Design the lower of two parallel arms that carry a manipulator's head. They keep the head level while swinging 30 degrees up and down.

Measure from the rear pivot. The front pivot is 1,400 mm away. At each, a bearing boss, 49.8 mm in diameter and 132 mm long, is welded across the arm; the forks that hold them are 136 mm wide inside. A link stud of 24.8 mm crosses at 270 mm. The other arm runs 250 mm above, pivot to pivot, and is 100 mm deep.

A 15 mm hose loom must run protected along the arm. It arrives from below near the rear, and leaves upward before the head. Its grommets suit a 25 mm hole in a 3 mm wall.

Loads are 6 kN along the arm, either way, and 1.13 kN m of twist when the head's load hangs out to one side; count on this arm taking all of it. Build rate: 30 a year.

Twist decides the section, since the end load alone gives only about 5 MPa. A closed box resists twist well: in 100 x 100 x 3 mm tube the shear is 1,130,000 / (2 x 97² x 3) = 20 MPa, and the arm winds up by about 0.4 degrees. The box also shelters the loom.

It is S355 box section, sawn to 1,500 mm, so 50 mm stands beyond each pivot to surround the boss. The 50 mm boss holes and the 25 mm stud hole go through both side walls and are drilled in a jig, because their spacing keeps the head level.

The loom enters through the bottom wall at 200 mm and leaves through the top wall at 1,200 mm, each by a 25 mm hole in that wall only. Even at 30 degrees the two arms keep about 116 mm between them. The welded arm is painted.

The model, in FreeCAD:

```python
"""Lower arm."""

import FreeCAD as App
import Part
from FreeCAD import Vector

BOX_SECTION = 100
BOX_WALL = 3
BOX_CORNER = 6
ARM_L = 1400
ARM_OVER = 50
ARM_HOSE_X, ARM_HOSE_HOLE, LINK_X = 200, 25, 270  # the loom enters this far from the fork, and leaves this far from the head
BOSS_D = 50
STUD_D = 25
UP = Vector(0, 0, 1)
DOWN = Vector(0, 0, -1)
BACK = Vector(0, 1, 0)


def rounded_bar(start, end, size, corner):
    """A square bar along x with its long edges rounded."""
    bar = Part.makeBox(end - start, size, size, Vector(start, -size / 2, -size / 2))
    return bar.makeFillet(corner, [e for e in bar.Edges if e.BoundBox.XLength > size])


def box_tube(start, end):
    outer = rounded_bar(start, end, BOX_SECTION, BOX_CORNER)
    inner = rounded_bar(start, end, BOX_SECTION - 2 * BOX_WALL, BOX_CORNER - BOX_WALL)
    return outer.cut(inner)


def make_upper_arm():
    arm = box_tube(-ARM_OVER, ARM_L + ARM_OVER)
    for x, d in ((0, BOSS_D), (ARM_L, BOSS_D), (LINK_X, STUD_D)):
        arm = arm.cut(Part.makeCylinder(d / 2, 2 * BOX_SECTION, Vector(x, -BOX_SECTION, 0), BACK))
    return arm


ARM_HOSE_HOLES = [(Vector(ARM_HOSE_X, 0, -BOX_SECTION / 2), DOWN), (Vector(ARM_L - ARM_HOSE_X, 0, BOX_SECTION / 2), UP)]

arm = make_upper_arm()
for origin, normal in ARM_HOSE_HOLES:
    # through one wall only, with some overshoot on each side
    arm = arm.cut(Part.makeCylinder(ARM_HOSE_HOLE / 2, 3 * BOX_WALL, origin - normal * (2 * BOX_WALL), normal))

result = arm
Part.show(result)
```
